At one station of a stamping die a punch presses two serrations into 0.5 mm brass strip. Please design the anvil under the strip.

Measure from the centre of its pocket, with x across the strip. The pocket is 88 x 10 mm and 6 mm deep, with R3.5 corners, and the anvil must lie flush with the die face. In the pocket's floor are M4 threads at x ±38 and openings for 3.005 mm dowels at x ±31: a close hole at +31 and a slot along x at -31.

The punch's ribs are each 0.3 mm wide and 4 mm long, at x 1.7 and 2.8. They press with 3 kN together, up to 180 times a minute. With no strip in, a flat stripper lands on the anvil; it has room for screw heads only at x ±38, 8 mm across and 5 deep.

The toolroom takes the anvil out at each sharpening, from above, and it must return to the same place with its dowels. Light oil is present. 20 a year.

The ribs concentrate the force. If they pressed straight through the strip, 3,000 / (2 x 0.3 x 4) = 1,250 MPa would reach the anvil. Plain steel would dent, so I use D2 hardened to 60 HRC.

It is a flat bar, 87.8 x 9.8 x 6 mm, drilled and tapped soft, hardened, ground, and cut out by wire. The outline leaves 0.1 mm all round, because the dowels place it and the pocket need not. Their holes are jig-ground to 3.00 mm, 0.005 mm under the dowels, so the dowels stay in the anvil when it comes out.

The screws pass through 4.5 mm holes at x ±38, the only places where the stripper leaves room for their heads. A bar this close to its pocket offers nothing to grip, so two M4 threads at x ±18 go right through. Screws turned into them push on the pocket's floor and lift the anvil.

The part in build123d (millimetres):

```python
"""Anvil, with the pocket's centre at x = 0, y = 65, and z = 0 on the underside."""

from build123d import *

def pairs(x, *ys):
    """Places on both sides of the strip."""
    return [(side * x, y) for y in ys for side in (-1, 1)]


CLEAR = {3: 3.4, 4: 4.5, 8: 9}
ANVIL_Y, ANVIL_L, ANVIL_W, ANVIL_T, ANVIL_R = 65, 88, 10, 6, 3.5
ANVIL_SCREWS, ANVIL_DOWELS, ANVIL_JACKS = pairs(38, ANVIL_Y), pairs(31, ANVIL_Y), pairs(18, ANVIL_Y)
ANVIL_BORE = 3  # tight on the 3.005 dowels
ON_FLOOR = (Align.CENTER, Align.CENTER, Align.MIN)


def holes(places, d, z0, z1):
    with Locations(*[(x, y, min(z0, z1)) for x, y in places]):
        Cylinder(d / 2, abs(z1 - z0), align=ON_FLOOR, mode=Mode.SUBTRACT)


def patch(x0, x1, y0, y1, grow=0, r=0):
    """A rectangle's corners as (x, y, radius)."""
    return [(x0 - grow, y0 - grow, r), (x1 + grow, y0 - grow, r), (x1 + grow, y1 + grow, r), (x0 - grow, y1 + grow, r)]


def outline(corners):
    """A face from corners (x, y, radius)."""
    with BuildSketch() as sketch:
        with BuildLine():
            Polyline([corner[:2] for corner in corners], close=True)
        make_face()
        for x, y, r in corners:
            if r:
                fillet(sketch.vertices().sort_by_distance((x, y, 0))[0], r)
    face = sketch.face()
    return face if face.normal_at().Z > 0 else -face


ANVIL_BOX = (-ANVIL_L / 2, ANVIL_L / 2, ANVIL_Y - ANVIL_W / 2, ANVIL_Y + ANVIL_W / 2)
ANVIL = patch(*ANVIL_BOX, -0.1, ANVIL_R)

with BuildPart() as anvil:
    extrude(outline(ANVIL), ANVIL_T)
    holes(ANVIL_SCREWS, CLEAR[4], 0, ANVIL_T)
    holes(ANVIL_DOWELS, ANVIL_BORE, 0, ANVIL_T)
    holes(ANVIL_JACKS, 4, 0, ANVIL_T)  # threads to jack it out

result = anvil.part
```
